Two sealed lead batteries stand end to end across the rear bay of a remote-control slope mower. This part keeps them from sliding sideways.

Datum: x = 0 at the rear face of the wall ahead of the batteries, y = 0 on the machine's centreline, z = 0 on the steel floor.

- Each battery is 77 mm in x, 181 mm in y and 167 mm high, and weighs 5.9 kg. Together they fill x 0 to 77 and y -181 to 181.
- Hold-down straps pass behind them from x = 77. The wall is lowered into place after this part is fitted.
- A foam strip 60 × 25 mm, 4 mm thick and 2.8 mm when squeezed, goes at each outer end.
- On a 45 degree side slope both batteries lean on one end with 82 N.
- Damp bay, constant vibration.
- 300 a year.

The batteries need a stop at each outer end; wall and straps hold them the other way. One strip of 1.5 mm DC01, laser-cut and folded up at both ends, does this with two bends. It is welded to the floor and powder-coated with it.

The lips stand 367.6 mm apart inside: 362 mm of battery plus 2.8 mm of squeezed foam at each end. They are 30 mm high, enough for the 25 mm foam. With 82 N at mid-height, a lip 73 mm wide sees 82 × 15 / (73 × 1.5² / 6) = 45 MPa at its fold, well within this steel.

The tray runs from x = 2 to 75. The 2 mm at the front lets the wall come down past it, and the 2 mm behind leaves the straps free. The lips' upper corners are rounded to 5 mm, so they don't catch a hand or a battery case.

The part in build123d (millimetres):

```python
"""Battery tray, drawn in the machine's coordinates: the brief's datum is at x = 868 (BAY_X), y = 0, z = 292 (FLOOR_TOP)."""

import math
from build123d import *

TUBE = 40
CROSS_Z = 270
FLOOR_Z = CROSS_Z + TUBE / 2
FLOOR_T = 2
FLOOR_TOP = FLOOR_Z + FLOOR_T
BULKHEAD_X = 866
BAY_X = BULKHEAD_X + FLOOR_T  # rear face of the bulkhead
PAD_GAP = 2.8
STRAP_T = 1.5
BATTERY_L = 181
BATTERY_W = 77
TRAY_LIP = 30
BATTERY_Z = FLOOR_TOP + STRAP_T


def flip(*points):
    """The same points on the machine's other side."""
    return [(p[0], -p[1], *p[2:]) for p in points]


def both(*points):
    """A symmetric outline from its right half; it begins with the edge that crosses the middle."""
    return [*flip(points[0]), *points, *flip(*points[:0:-1])]


def folded(t, out, *facets, radius=None):
    """Sheet t thick, folded from flat facets. A facet lists corners (x, y, z) or (x, y, z, radius) on one face of the sheet, and the metal of the first lies toward out.
    Each further facet begins with its fold line, which lies on an edge of an earlier one. Flanges that meet in a corner keep a small gap."""
    radius, gap = radius or t, 0.2
    rims = [[Vector(p[:3]) for p in facet] for facet in facets]
    edges = [list(zip(rim, rim[1:] + rim[:1])) for rim in rims]
    winding = [sum((a.cross(b) for a, b in rim), Vector()).normalized() for rim in edges]
    inward = [[w.cross(b - a).normalized() for a, b in rim] for w, rim in zip(winding, edges)]
    along = lambda e, f: all((p - e[0]).cross((e[1] - e[0]).normalized()).length < 0.01 for p in f) and ((f[0] + f[1]) / 2 - e[0]).dot((f[0] + f[1]) / 2 - e[1]) < 0
    setback = [[gap * any(along(e, f) or along(f, e) for other in edges if other is not rim for f in other) for e in rim] for rim in edges]
    normals, folds = [winding[0] * math.copysign(1, winding[0].dot(Vector(out)))], []
    for child in range(1, len(facets)):
        parent, k = next((i, k) for i in range(child) for k, e in enumerate(edges[i]) if along(e, edges[child][0]))
        ahead, normal = -inward[parent][k], normals[parent]
        angle, way = math.acos(ahead.dot(inward[child][0])), math.copysign(1, normal.dot(inward[child][0]))
        normals.append(normal * math.cos(angle) - ahead * way * math.sin(angle))
        reach = radius + t * (way > 0)
        setback[parent][k] = setback[child][0] = reach * math.tan(angle / 2)
        folds.append((parent, k, child, angle, normal * way * reach))
    for rim, ways, backs in zip(rims, inward, setback):
        for k in range(len(rim)):
            cos = ways[k - 1].dot(ways[k])
            rim[k] = rim[k] + (ways[k - 1] * (backs[k - 1] - cos * backs[k]) + ways[k] * (backs[k] - cos * backs[k - 1])) / (1 - cos * cos)
    with BuildPart() as sheet:
        for facet, rim, normal in zip(facets, rims, normals):
            face = Face(Wire.make_polygon(rim))
            for corner, point in zip(facet, rim):
                if len(corner) > 3:
                    face = face.fillet_2d(corner[3], [face.vertices().sort_by_distance(point)[0]])
            extrude(face, t, dir=normal)
        for parent, k, child, angle, to_axis in folds:
            a, b = rims[parent][k], rims[parent][(k + 1) % len(rims[parent])]
            line = (b - a).normalized()
            low, high = sorted((p - a).dot(line) for p in rims[child][:2])
            a, b, up = a + line * max(low, 0), a + line * min(high, (b - a).length), normals[parent] * t
            add(Solid.revolve(Face(Wire.make_polygon([a, b, b + up, a + up])), math.degrees(angle), Axis(a + to_axis, to_axis.cross(inward[parent][k]))))
    return sheet.part


rim = lambda z, *r: [(BAY_X + 2, BATTERY_L + PAD_GAP, z, *r), (BAY_X + BATTERY_W - 2, BATTERY_L + PAD_GAP, z, *r)]
lip = rim(BATTERY_Z) + rim(BATTERY_Z + TRAY_LIP, 5)[::-1]

result = folded(STRAP_T, (0, 0, -1), both(*rim(BATTERY_Z)), lip, flip(*lip))
```
